- The outermost layer of a small crank, next to a walking toy's leg. It must hide the tips of two screws and leave the leg's bearing free to turn.
- Datum: the outer face of the crank disc beneath, which is 25 mm in diameter; the crankshaft's axis is the origin, with x towards the crank pin.
- Screws: 2.2 mm, at (0, 6) and (0, -6), ending 2 mm above the datum, or up to 2.8 if the plates beneath are thin. They should hold this part too.
- Bearing: a 4 mm bush turns on the pin at (6, 0) and comes down to the disc, with 0.1 mm of side play. Its flange may come as near as 2.7 mm above the datum.
- A screw in the middle, head 4.2 mm, is driven after this part is on.
- Speed 40 rpm, dry indoor use.
- Needed: 40,000 a year.

Thickness has a narrow window: over 2 mm to bury the screw tips, and no more than 2.7 mm to stay off the bush's flange. Plywood of nominal 2.5 mm, 2.7 at most, suits it. On the thinnest sheets, at 2.3 mm, the tips can stand 0.5 mm proud, which I accept. The laser cuts the disc and its four holes.

The diameter is 25 mm, flush with the disc beneath. Two 1.76 mm pilots let the screws cut their own thread, so the same pair that draws the stack together holds the cover.

The bush turns in a 4.7 mm hole. That leaves 0.35 mm all round, more than its 0.1 mm of side play. A 4.8 mm hole in the middle passes the last screw's head and the driver.

The thinnest wood, between that hole and the bush's, is 1.25 mm. It carries no bearing load, because the pin is held in the plates below.

The model, in CadQuery:

```python
"""Crank cover, drawn with its mid-plane at z = 0; the crank disc's outer face, the datum, is at z = -PLY / 2."""

import cadquery as cq

PLY = 2.5
HEAD_ROOM = 4.8
PILOT = 1.76
THROW, DISC_D = 6, 25
STACK_SCREW_R = 6
BUSH_POCKET = 4.7

STACK_SCREWS = [(0, -STACK_SCREW_R), (0, STACK_SCREW_R)]
pin_hole = BUSH_POCKET

plate = (
    cq.Workplane("XY")
    .circle(DISC_D / 2)
    .pushPoints([(0, 0)]).circle(HEAD_ROOM / 2)  # lets the axial screw through
    .pushPoints(STACK_SCREWS).circle(PILOT / 2)
    .pushPoints([(THROW, 0)]).circle(pin_hole / 2)
    .extrude(PLY / 2, both=True)
)

result = plate
```
